This centrifuge adapter's foot seats 14 tubes and is what the user lifts. Datum: bucket floor and axis.

- Bucket: 102.6 mm bore, 20 mm floor corner.
- Tubes: 16.9 mm barrel, 22 mm cone, tips 4.5 mm up. Ten at 40 mm radius, in fans of five centred on ±X, 34.9° apart; four at (±16, 0), (0, ±17.9). Bores 17.2–17.5 mm. 23.5 mm caps end at 124.5 mm.
- Two removable 19 mm sections stack from 50 mm, with 4.2 mm sockets at (17, 18), (−17, −18). At ±Y, each deck has a window 17 mm wide, waisted to 3.4 mm between the bores, 29.6–48.9 mm out; below, a sprung barb reaching to 47.8 mm, 2 mm above the section's foot, needs a ledge.

Spinning load: 1,056 N per tube, 23.8 kN in all with the adapter's own weight, so 1,701 N at each tube's place. Hand squeeze on top: 50 N. Autoclaved at 121 °C. Mould steel: 1 mm minimum. 10,000 a year.

The load goes straight down, so each tube gets a conical seat on its own boss. Outer bosses stand in spoked rings that follow the 20 mm corner; ribs 1.4 mm thick at the foot link the inner ones to them. An inner boss carries its tube and its share of the adapter, 1,701 N on 47.5 mm², or 36 MPa. Polypropylene yields near 32, so the inner bosses as drawn are too weak. Before the mould is made, all four must grow from 9.3 to 12 mm across at the foot. That gives 92.6 mm² and 18 MPa, which still needs a spin test.

Polypropylene stands the autoclave and is light. Injection moulding suits the volume and the ribbing; the coring round each outer cone stops where its steel is 1 mm thick.

The user must reach past the caps, so two blades rise through the windows to 133 mm, 8.5 mm above them. They are 18.5 mm deep at the root, where the squeeze has its longest lever, and hollowed beside the caps. A groove in each outer face gives the fingers a lip. Two rungs across it, 2.9 mm above each section's foot, are the ledges for the barbs. Slides form these grooves. Two 4 mm pegs fit the sockets.

The model, in FreeCAD:

```python
"""Base."""

import FreeCAD as App
import Part
from FreeCAD import Vector
from math import asin, cos, degrees, hypot, pi, radians, sin, sqrt, tan

DRAFT = 0.5
SLOPE = tan(radians(DRAFT))
PITCH = 24
CIRCLE_R = 40
STEP = 2 * degrees(asin(PITCH / 2 / CIRCLE_R))
INNER_X = CIRCLE_R - PITCH
INNER_Y = sqrt(PITCH**2 - INNER_X**2)
UP = Vector(0, 0, 1)
FANS = [App.Placement(Vector(), App.Rotation(UP, side + k * STEP)) * App.Placement(Vector(-CIRCLE_R, 0, 0), App.Rotation())
        for side in (180, 0) for k in range(-2, 3)]
OUTER = [place.Base for place in FANS]
INNER = [Vector(INNER_X, 0, 0), Vector(0, INNER_Y, 0), Vector(-INNER_X, 0, 0), Vector(0, -INNER_Y, 0)]
BORE_R, BORE_L, LEAD_IN = 17.2 / 2, 17, 0.6  # over this length the draft opens it to 17.5; a funnel leads in
SEAT_Z, SHOULDER_Z = 6, 27
HOLE_R = 5 / 2
BODY_R, WALL = 102 / 2, 1.5
FLUTE_R, FLUTE_DEPTH = 10, 0.45
FLUTE_AXIS = BODY_R - FLUTE_DEPTH + FLUTE_R
DECK_T, EDGE_R = 2, 0.5
RIB_T = 1.4
BASE_H = 50
HEEL_R = 20  # beds in the corner of the bucket's floor, which is taken to match it
RELIEF_R, RELIEF_DEPTH, RELIEF_CORNER_R = 28, 2.5, 2  # of ribs and post only: the inner bosses stand on the floor
RING_R, RING_T = 21.4 / 2, 1.7
RIM_R = 0.4  # where the heel runs out steeply across a ring; the edges that bear are left square
RING_DEPTH, CONE_T = 19.2, 1.5  # the coring round an outer cone ends on 1 mm of steel
BOSS_R = 9.3 / 2
TIE_Z, WALL_Z = 4, 16
SPOKE_ANGLE = 120
LONG_RIB_REACH = 35  # an outer place is ribbed to each inner place nearer than this
POCKET_TIP_R = 0.5  # leaves 1 mm of steel in the pockets' tips
POST_R = 6.5 / 2
POST_CORE_R, POST_CORE_TOP_R, POST_CORE_Z = 3 / 2, 4.5 / 2, 7  # cored from above by a tapered pin
GATE_R, GATE_DEPTH = 4 / 2, 1.2  # left by the 118 degree drill that takes off the sprue
HEIGHT = 133
GRIP_H = HEIGHT - BASE_H
GRIP_Y, GRIP_W, GRIP_TOP_W = 48.5, 17, 12  # the outer face
GRIP_DEEP, GRIP_TOP_DEEP, GRIP_KNEE = 18.5, 7.5, 34  # the web keeps its depth up to the knee
HOLLOW_R, HOLLOW_TOP_R, HOLLOW_Y = 12.4, 13.4, 36.2
GRIP_EDGE_R, GRIP_ROOT_R = 0.4, 0.5
GROOVE_W, GROOVE_DEPTH, RUNG_T = 10, 6.3, 2  # a finger groove under a lip, crossed by a rung for each section
SECTION_H = 19
PEGS = [Vector(17, 18, 0), Vector(-17, -18, 0)]
PEG_R = 4 / 2
PEG_H = 3
BARB_Z, BARB_LAND, BARB_BITE = 2, 0.3, 0.7  # it leads in at 30 degrees
BARB_RISE = 1 / tan(radians(55))  # and holds at 55
RUNG_Z = BARB_Z + BARB_LAND + BARB_BITE * BARB_RISE + 0.1
RUNGS = [RUNG_Z, RUNG_Z + SECTION_H, GRIP_H - RUNG_T]  # the last is the lip


def drafted(size, rise):
    """A radius or half thickness after it has grown by the draft over this rise."""
    return size + rise * SLOPE


def reach(edge, place):
    """How far the middle of an edge lies from a place, in plan."""
    way = edge.valueAt(edge.getParameterByLength(edge.Length / 2)) - place
    return hypot(way.x, way.y)


def merged(shape):
    """The shape with its split faces and edges joined, cones and tori too."""
    unify = Part.ShapeUpgrade.UnifySameDomain(shape, True, True, True)
    unify.build()
    return unify.shape()


def placed(solid, places):
    """A copy of the solid at each placement."""
    return [solid.transformed(place.toMatrix()) for place in places]


def prism(points, way):
    """The polygon with these corners, extruded along a vector."""
    return Part.Face(Part.makePolygon(points + points[:1])).extrude(way)


def turned(*points):
    """The solid of revolution about z with this (r, z) outline."""
    corners = [Vector(r, 0, z) for r, z in points]
    return Part.Face(Part.makePolygon(corners + corners[:1])).revolve(Vector(), UP, 360)


def across(width, *points):
    """The prism along x with this (y, z) outline."""
    return prism([Vector(-width / 2, y, z) for y, z in points], Vector(width, 0, 0))


def column(radius, foot, top):
    """A round post or hole that widens upward from this radius."""
    return turned((0, foot), (radius, foot), (drafted(radius, top - foot), top), (0, top))


def rib(start, end, foot, top):
    """A drafted rib between two points of the plan."""
    way = end - start
    side = Vector(-way.y, way.x, 0).normalize()
    low, high = side * (RIB_T / 2), side * drafted(RIB_T / 2, top - foot)
    bottom, crest = start + UP * foot, start + UP * top
    return prism([bottom - low, bottom + low, crest + high, crest - high], way)


def ties(places, foot, top):
    """A rib from each place of a round to the next."""
    return [rib(places[k - 1], place, foot, top) for k, place in enumerate(places)]


def shell(foot, top, sleeve_r, tip_r):
    """Outer wall and deck, too thick on the outside, with the outer sleeves blended into the wall."""
    inside, ceiling = BODY_R - WALL, top - DECK_T
    cup = turned((inside, foot), (BODY_R + WALL, foot), (BODY_R + WALL, top), (0, top), (0, ceiling), (drafted(inside, foot - ceiling), ceiling))
    cup = merged(cup.fuse(placed(column(sleeve_r, 0, top), FANS)))
    return cup.makeFillet(tip_r, [e for e in cup.Edges if not isinstance(e.Curve, (Part.Line, Part.Circle))])


def outside(heel, top):
    """The outer form: widest above its round heel, drafted in from there, with a flute behind each outer sleeve."""
    lean = radians(DRAFT)
    edge_z = top - EDGE_R
    edge_x = drafted(BODY_R, heel - edge_z) - EDGE_R / cos(lean)

    def on_edge(angle):
        return Vector(edge_x + EDGE_R * cos(angle), 0, edge_z + EDGE_R * sin(angle))

    heel_start, heel_end = Vector(BODY_R - heel, 0, 0), Vector(BODY_R, 0, heel)
    heel_mid = Vector(BODY_R - heel + heel * cos(pi / 4), 0, heel - heel * sin(pi / 4))
    side_end, top_start = on_edge(lean), on_edge(pi / 2)
    outline = Part.Wire([
        Part.Arc(heel_start, heel_mid, heel_end).toShape(),
        Part.makeLine(heel_end, side_end),
        Part.Arc(side_end, on_edge((lean + pi / 2) / 2), top_start).toShape(),
        Part.makeLine(top_start, Vector(0, 0, top)),
        Part.makeLine(Vector(0, 0, top), Vector(0, 0, 0)),
        Part.makeLine(Vector(0, 0, 0), heel_start),
    ])
    form = Part.Face(outline).revolve(Vector(), UP, 360)
    end = drafted(FLUTE_R, top)
    flute = turned((0, -top), (end, -top), (FLUTE_R, 0), (end, top), (0, top))
    return merged(form.cut([flute.translated(p * (FLUTE_AXIS / CIRCLE_R) + UP * heel) for p in OUTER]))


def seat():
    """A bore of the base with its lead-in, and the conical seat and the tip hole under it."""
    mouth = drafted(BORE_R, BORE_L)
    return turned((0, 0), (drafted(HOLE_R, SEAT_Z), 0), (HOLE_R, SEAT_Z), (BORE_R, SHOULDER_Z),
                  (mouth, SHOULDER_Z + BORE_L), (mouth + LEAD_IN, BASE_H), (0, BASE_H))


def post_coring():
    """The hole down the centre post."""
    return turned((0, POST_CORE_Z), (POST_CORE_R, POST_CORE_Z), (POST_CORE_TOP_R, BASE_H), (0, BASE_H))


def dimple():
    """What the drill takes with the sprue, pointing up from z = 0."""
    return turned((0, 0), (GATE_R, 0), (0, GATE_DEPTH))


def peg():
    """A peg with a pointed end, standing on z = 0."""
    return turned((0, 0), (PEG_R, 0), (drafted(PEG_R, -PEG_H), PEG_H / 2), (PEG_R / 2, PEG_H), (0, PEG_H))


def blade():
    """The body of a grip from z = 0 up."""
    web = GRIP_Y - GRIP_DEEP
    bar = across(2 * GRIP_W, (web, 0), (GRIP_Y, 0), (GRIP_Y, GRIP_H), (GRIP_Y - GRIP_TOP_DEEP, GRIP_H), (drafted(web, GRIP_KNEE), GRIP_KNEE))
    low, high = GRIP_W / 2, GRIP_TOP_W / 2
    front = [Vector(-low, 0, 0), Vector(low, 0, 0), Vector(high, 0, GRIP_H), Vector(-high, 0, GRIP_H)]
    bar = merged(bar.common(prism(front, Vector(0, BODY_R, 0))))
    hollow = turned((0, 0), (HOLLOW_R, 0), (HOLLOW_TOP_R, GRIP_H), (0, GRIP_H))
    sides = [App.Placement(Vector(side * OUTER[4].x, HOLLOW_Y, 0), App.Rotation(UP, -90)) for side in (1, -1)]
    return merged(bar.cut(placed(hollow, sides)))


def grip():
    """A grip without its groove, standing on z = 0, with its top and edges rounded."""
    tab = blade()
    return tab.makeFillet(GRIP_EDGE_R, [e for e in tab.Edges if e.CenterOfMass.z > 0.1])


def groove():
    """The V groove in a grip's outer face, less the floor, the two rungs and the lip that cross it."""
    floor, out = GRIP_Y - GROOVE_DEPTH, GRIP_Y + 1
    half, grow = GROOVE_W / 2 * (out - floor) / GROOVE_DEPTH, 2 * drafted(0, GROOVE_DEPTH)
    flank = hypot(half, out - floor)
    sine, cosine = half / flank, (out - floor) / flank
    run = GRIP_ROOT_R * cosine / sine  # from the sharp root to where the rounding starts
    left = Vector(-run * sine, floor + run * cosine, 0)
    right = Vector(run * sine, floor + run * cosine, 0)
    root = Vector(0, floor + GRIP_ROOT_R / sine - GRIP_ROOT_R, 0)
    vee = Part.Wire([
        Part.Arc(left, root, right).toShape(),
        Part.makeLine(right, Vector(half, out, 0)),
        Part.makeLine(Vector(half, out, 0), Vector(-half, out, 0)),
        Part.makeLine(Vector(-half, out, 0), left),
    ])
    rungs = [across(GRIP_W, (out, z), (out, z + RUNG_T), (floor, z + RUNG_T + grow), (floor, z - grow)) for z in (-RUNG_T, *RUNGS)]
    return Part.Face(vee).extrude(Vector(0, 0, GRIP_H)).cut(rungs)


flare = (BORE_R - HOLE_R) / (SHOULDER_Z - SEAT_Z)
neck_z = SEAT_Z + (BOSS_R - HOLE_R - CONE_T) / flare
boss_top = drafted(BOSS_R, neck_z)
base = shell(WALL_Z, BASE_H, RING_R, POCKET_TIP_R)
base = merged(base.fuse(ties(OUTER, TIE_Z, BASE_H)))

# Foot rings, cored out round the outer cones and their bosses
ring = RING_R - RING_T
coring = turned((BOSS_R, 0), (ring, 0), (drafted(ring, -RING_DEPTH), RING_DEPTH),
                (BOSS_R + (RING_DEPTH - neck_z) * flare, RING_DEPTH), (boss_top, neck_z))
base = merged(base.cut(placed(coring, FANS)))

# Centre post, with the rhombus and the cross round it
base = merged(base.fuse(column(POST_R, 0, BASE_H)))
base = merged(base.fuse(ties(INNER, 0, BASE_H) + [rib(INNER[k], INNER[k + 2], 0, BASE_H) for k in (0, 1)]))

# Long ribs, which run on as spokes, and two more spokes in each ring
ribs = []
for place in OUTER:
    near = [p for p in INNER if (p - place).Length < LONG_RIB_REACH]
    inward = sum([(p - place).normalize() for p in near], Vector()).normalize() * (RING_R - RING_T / 2)
    ribs += [rib(p, place, 0, BASE_H) for p in near]
    ribs += [rib(place, place + App.Rotation(UP, a).multVec(inward), 0, RING_DEPTH) for a in (-SPOKE_ANGLE, SPOKE_ANGLE)]
base = merged(base.fuse(ribs))

# Outer form, the relief in the middle of the foot, and the dimple for the gate
base = merged(base.common(outside(HEEL_R, BASE_H)))
corner_x, corner_z = RELIEF_R - RELIEF_CORNER_R, RELIEF_DEPTH - RELIEF_CORNER_R
corner_start, corner_end = Vector(RELIEF_R, 0, corner_z), Vector(corner_x, 0, RELIEF_DEPTH)
corner_mid = Vector(corner_x + RELIEF_CORNER_R * cos(pi / 4), 0, corner_z + RELIEF_CORNER_R * sin(pi / 4))
relief = Part.Wire([
    Part.makeLine(Vector(0, 0, 0), Vector(RELIEF_R, 0, 0)),
    Part.makeLine(Vector(RELIEF_R, 0, 0), corner_start),
    Part.Arc(corner_start, corner_mid, corner_end).toShape(),
    Part.makeLine(corner_end, Vector(0, 0, RELIEF_DEPTH)),
    Part.makeLine(Vector(0, 0, RELIEF_DEPTH), Vector(0, 0, 0)),
])
base = merged(base.cut(Part.Face(relief).revolve(Vector(), UP, 360)))
base = merged(base.cut(dimple().translated(Vector(0, 0, RELIEF_DEPTH))))

# The rings' rims, rounded on the inside between their outer spokes
rims = [e for e in base.Edges if not e.Degenerated and isinstance(e.Curve, Part.BSplineCurve) and e.CenterOfMass.z < WALL_Z]
base = base.makeFillet(RIM_R, [e for e in rims if reach(e, Vector()) > CIRCLE_R + ring - RING_T and any(reach(e, p) < ring for p in OUTER)])

# Inner cones, whose bosses reach the floor
cone = turned((0, 0), (BOSS_R, 0), (boss_top, SEAT_Z), (drafted(RING_R, SHOULDER_Z), SHOULDER_Z), (drafted(RING_R, BASE_H), BASE_H), (0, BASE_H))
base = merged(base.fuse([cone.translated(p) for p in INNER]))

# Coring of the post, and seats with their tip holes
base = merged(base.cut(post_coring()))
base = merged(base.cut([seat().translated(p) for p in OUTER + INNER]))

# Grips with their grooves, and pegs
grips = [App.Placement(Vector(0, 0, BASE_H), App.Rotation(UP, angle)) for angle in (0, 180)]
base = merged(base.fuse(placed(grip(), grips)))
level = [f for f in base.Faces if isinstance(f.Surface, Part.Plane) and f.BoundBox.ZLength < 0.01]
deck = max(level, key=lambda f: f.Area)
roots = [wire for wire in deck.Wires if len(wire.Edges) > 2 and wire.BoundBox.XLength < BODY_R]
base = base.makeFillet(GRIP_ROOT_R, [edge for root in roots for edge in root.Edges])
base = merged(base.cut(placed(groove(), grips)))
base = merged(base.fuse([peg().translated(p + UP * BASE_H) for p in PEGS]))

result = base
Part.show(result)
```
